Nine spans of one 0.3 mm spring wire cut the egg in a kitchen slicer. This part holds the wire at its turns and its two ends, and is then screwed up into a cast frame that cannot bear steady pull.

Datum: the window's centre, and the plane of the frame's four boss faces (z 0, up into the frame).

- Spans run along x at y −20 to 20, every 5 mm, and leave their anchors at z 1.
- M2 screws with 4 mm heads, 0.8 mm high, at radius 41.15 and at 28°, 143°, 208° and 323°. Heads stay above z −2.
- Room: radius 35.2 to 45.5 up to z 0.6; above that the frame's roof slopes in, to about radius 41.5 at z 3.5. Water must pass inside the band.
- Pull per span: up to 24 N at rest; about 80 N if three spans take the whole 46 N press.
- The wire must not kink, and its ends must be locked and covered without welding.
- Wet, beside food. 200,000 a year.

Steady pull in a wet place points to stainless steel. I stamp the ring from 1 mm strip of 304, quarter hard. That thickness plus the 0.8 mm screw head takes 1.8 of the 2 mm below the bosses.

The band runs from radius 37.8 to 44.5 mm, which leaves a gap inside it for water and more than 2 mm of metal beside each 2.2 mm screw hole.

Ten tongues grow from the inner edge, five at each end of the spans. Each spans about one wire pitch and curls back through 180° round a 1 mm inner radius, which puts the wire at z 1. They are 4.7 to 5.7 mm wide, the widest where the circle runs most obliquely to the spans. Their edges are coined round, so the wire turns without a kink.

The first and last tongues take the wire's ends, wound on. They are then pressed on to 215°, which locks each end and covers its point.

CAD program (FreeCAD, mm):

```python
"""Slicing ring, about the window's centre. Here z 0 is the ring's underside, 1 mm below the frame's boss faces."""

from math import atan2, cos, degrees, radians, sin, sqrt

import FreeCAD as App
import Part
from FreeCAD import Vector

WINDOW_R = 34
SCREW_ANGLES = (28, -37)
RING_OUT_R = 44.5
RING_T = 1
RING_BACK = 3.8  # the band stands back from the window, so that water passes inside it
TONGUE_ROOT, EYE_R, TONGUE_EDGE_R = 0.2, 1, 0.45  # tongues curl back from the inner edge; their edges are coined round
TONGUE_OPEN, TONGUE_SHUT, TONGUE_LEG = 180, 215, 3  # as stamped, and as the two end tongues are pressed shut after lacing
SCREW_HOLE_D = 2.2
WIRE_D = 0.3
SPANS = 9
PITCH = 5
EYE_Z = RING_T + EYE_R
WRAP = (RING_T + WIRE_D) / 2  # from the middle of a tongue's metal to the middle of the wire on it


def polar(radius, angle, z=0):
    return Vector(radius * cos(radians(angle)), radius * sin(radians(angle)), z)


def screw_places():
    return [polar((WINDOW_R + RING_BACK + RING_OUT_R) / 2, angle + turn) for turn in (0, 180) for angle in SCREW_ANGLES]


SPAN_Y = [(i - (SPANS - 1) / 2) * PITCH for i in range(SPANS)]


def tongue_place(angle, arrives, leaves):
    """A tongue at the ring's inner edge, between two lines that run toward angle: the axis of its eye, with x outward, and its width."""
    side = 1 if leaves > arrives else -1
    radius = WINDOW_R + RING_BACK - TONGUE_ROOT - EYE_R - RING_T / 2
    a, b = (polar(sqrt(radius**2 - y**2), angle) + polar(y, angle + 90, EYE_Z) for y in (arrives + side * WRAP, leaves - side * WRAP))
    out = Vector(a.x + b.x, a.y + b.y, 0).normalize()
    turn = App.Rotation(Vector(0, 0, 1), degrees(atan2(out.y, out.x)))
    eye = App.Placement((a + b) * 0.5 + out * (EYE_R + RING_T / 2), turn)
    return eye, (b - a).Length + RING_T


SLICER_TONGUES = [tongue_place(0, y - PITCH, y) if i % 2 else tongue_place(180, PITCH - y, -y) for i, y in enumerate([*SPAN_Y, SPAN_Y[-1] + PITCH])]


def tongue_leg(curl):
    """The straight end of a tongue that is curled so far; all tongues have one length of metal."""
    return TONGUE_LEG + radians(TONGUE_SHUT - curl) * (EYE_R + RING_T / 2)


def tongue_profile(width):
    """The section of a tongue where it leaves its root, with round edges."""
    corners = []
    for i, (side, up) in enumerate([(1, 1), (-1, 1), (-1, -1), (1, -1)]):
        centre = Vector(0, side * (width / 2 - TONGUE_EDGE_R), -EYE_R - RING_T / 2 + up * (RING_T / 2 - TONGUE_EDGE_R))
        corners.append([
            centre + Vector(0, TONGUE_EDGE_R * cos(radians(angle)), TONGUE_EDGE_R * sin(radians(angle)))
            for angle in (90 * i, 90 * i + 45, 90 * i + 90)
        ])
    edges = []
    for corner, following in zip(corners, corners[1:] + corners[:1]):
        edges.append(Part.Arc(*corner).toShape())
        edges.append(Part.LineSegment(corner[2], following[0]).toShape())
    return Part.Face(Part.Wire(edges))


def make_tongue(width, curl):
    """A tongue with its root, about the axis of its eye."""
    profile = tongue_profile(width)
    root = Part.makeBox(RING_T, width, RING_T, Vector(0, -width / 2, -EYE_Z))
    bend = profile.revolve(Vector(0, 0, 0), Vector(0, 1, 0), curl)
    leg = profile.extrude(Vector(-tongue_leg(curl), 0, 0)).rotated(Vector(0, 0, 0), Vector(0, 1, 0), curl)
    return root.fuse(bend).fuse(leg).removeSplitter()


carrier = Part.makeCylinder(RING_OUT_R, RING_T).cut(Part.makeCylinder(WINDOW_R + RING_BACK, RING_T))
for place in screw_places():
    carrier = carrier.cut(Part.makeCylinder(SCREW_HOLE_D / 2, RING_T, place))

curls = [TONGUE_SHUT, *[TONGUE_OPEN] * (len(SLICER_TONGUES) - 2), TONGUE_SHUT]
for (eye, width), curl in zip(SLICER_TONGUES, curls):
    tongue = make_tongue(width, curl)
    tongue.Placement = eye
    carrier = carrier.fuse(tongue)

result = carrier.removeSplitter()
Part.show(result)
```
